A robot's forearm is joined rigidly to its upper arm at the elbow. One piece has to align the two, hold them together and show as a thin dark line between the white arms.

Datum: the joint's middle plane.

- The arm faces lie 1.5 mm above and below it. The upper face is an oval of 50 × 54, the lower one of 49 × 53.
- Each face has an oval socket on the same centre, 40.4 × 42.4, which runs out into a hollow. It is 8 mm deep in the upper arm and 9 mm in the forearm.
- The forearm must not twist or tilt.
- Bending at the joint: at most 1.3 N m, when the arm's end presses on something.
- The joint is never opened, and no wires pass.
- Both arms use it: 20 a year.

An oval dowel in glue holds the forearm against twist, so no screw or pin is needed. The shape alone would let it turn about 11 degrees in each socket's play, so the arms are lined up before the glue sets. The sleeve is 40 × 42 mm outside and enters each socket by 8 mm. The 0.2 mm left all round is for glue, and 0.5 mm chamfers lead it in.

A 3 mm collar in the middle sets the gap between the arms. At 50 × 54 mm it is flush with the upper arm and 0.5 mm proud of the forearm, and only its rim shows. Printed in black PETG, it needs no paint and no masking.

The wall is 2.5 mm around an open bore. For bending fore and aft the section modulus is about 2,780 mm³, so 1.3 N m gives 0.5 MPa. That is low even across printed layers. It prints solid and upright, with support under the collar, so that the oval's outline is drawn in each layer.

The part in build123d (millimetres):

```python
"""Elbow sleeve. Dowels the forearm to the upper arm; only the rim of its collar shows."""

from build123d import *

LEAD = 0.5
ELBOW_T = 3
ELBOW = (25, 27)
SLEEVE, SLEEVE_L = (20, 21), 8
CUT = Mode.SUBTRACT

with BuildPart() as sleeve:
    with BuildSketch():
        Ellipse(*SLEEVE)
    extrude(amount=ELBOW_T / 2 + SLEEVE_L, both=True)
    chamfer(sleeve.edges().filter_by(GeomType.ELLIPSE), LEAD)
    with BuildSketch():
        Ellipse(*ELBOW)
    extrude(amount=ELBOW_T / 2, both=True)
    with BuildSketch():
        Ellipse(*(half - 2.5 for half in SLEEVE))
    extrude(amount=ELBOW_T / 2 + SLEEVE_L, both=True, mode=CUT)

result = sleeve.part
```
